Please design the stand for a robot's scanning lidar. The scanner looks out through a narrow slot in the body, so it must sit level and at the right height.

Datum: the point on the base plate's top face under the scanner's axis; x to the right, y forward. The scanner's underside is 59 mm up. Its base is 60 mm square, with four M3 threads, 8 mm deep, on a 44 mm square. It weighs 240 g. The base plate has M4 threads at (±48, −20) and (±48, 10). A cable grommet with a 37 mm flange sits in the plate at (0, 10) and must stay reachable, with its cable running forward. A circuit board's edge stands at x = −62.

The robot brakes at about 2 m/s² and jolts over lift sills. Dry indoor air. 1,000 a year, one per robot.

A hat section in 2 mm mild steel stands astride the grommet and leaves both ends open for the cable. The scanner is screwed on from below before the bracket is fitted. The bracket is laser-cut, bent four times and zinc-plated.

The top is 74 mm wide outside, so the 44 mm screw pattern lies well clear of the bends, and 70 mm is free between the legs. The feet end at x = ±56, which leaves 6 mm to the circuit board. The piece is 56 mm long, slightly less than the scanner.

Sideways, the two legs act as blades held at both ends. With 56 × 2³/12 = 37 mm⁴ each over about 57 mm, they give roughly 1,000 N/mm, so a jolt does not visibly move a 240 g scanner. Braking acts along their width, where they are far stiffer. The 3.4 and 4.5 mm holes leave the M3 and M4 screws a little play, to make up for the bends.

CAD program (CadQuery, mm):

```python
"""Lidar bracket, drawn in the robot's coordinates: the brief's datum lies at (0, 170, 89)."""

import cadquery as cq

THIN = 2
THICK = 4
PAN_Z = 85
PAN_TOP = PAN_Z + THICK
LIDAR_Y, LIDAR_Z, LIDAR_W, LIDAR_PITCH = 170, 148, 60, 44
LIDAR_FEET = [(x, LIDAR_Y + y) for x in (48, -48) for y in (-20, 10)]


def symmetric(corners):
    """The right half of an outline, completed by its mirror image."""
    return [*corners, *((-x, z) for x, z in reversed(corners))]


def bends(*corners):
    """A filter for the edges along Y through corners (x, z) and their mirror images."""
    return lambda edge: any(
        abs(abs(edge.Center().x) - x) < 0.01 and abs(edge.Center().z - z) < 0.01 for x, z in corners
    )


outline = symmetric(
    [
        (35, LIDAR_Z - THIN),
        (35, PAN_TOP),
        (56, PAN_TOP),
        (56, PAN_TOP + THIN),
        (35 + THIN, PAN_TOP + THIN),
        (35 + THIN, LIDAR_Z),
    ]
)

bracket = (
    cq.Workplane("XZ", origin=(0, LIDAR_Y, 0))
    .polyline(outline)
    .close()
    .extrude(LIDAR_W / 2 - 2, both=True)
)

# round bends: inner radius one thickness
bracket = (
    bracket.edges("|Y")
    .filter(bends((35, PAN_TOP), (35 + THIN, LIDAR_Z)))
    .fillet(2 * THIN)
)
bracket = (
    bracket.edges("|Y")
    .filter(bends((35 + THIN, PAN_TOP + THIN), (35, LIDAR_Z - THIN)))
    .fillet(THIN)
)

bracket = (
    bracket.copyWorkplane(cq.Workplane("XY", origin=(0, 0, LIDAR_Z)))
    .pushPoints(LIDAR_FEET)
    .hole(4.5)
    .copyWorkplane(cq.Workplane("XY", origin=(0, LIDAR_Y, LIDAR_Z)))
    .rarray(LIDAR_PITCH, LIDAR_PITCH, 2, 2)
    .hole(3.4)
)

result = bracket
```
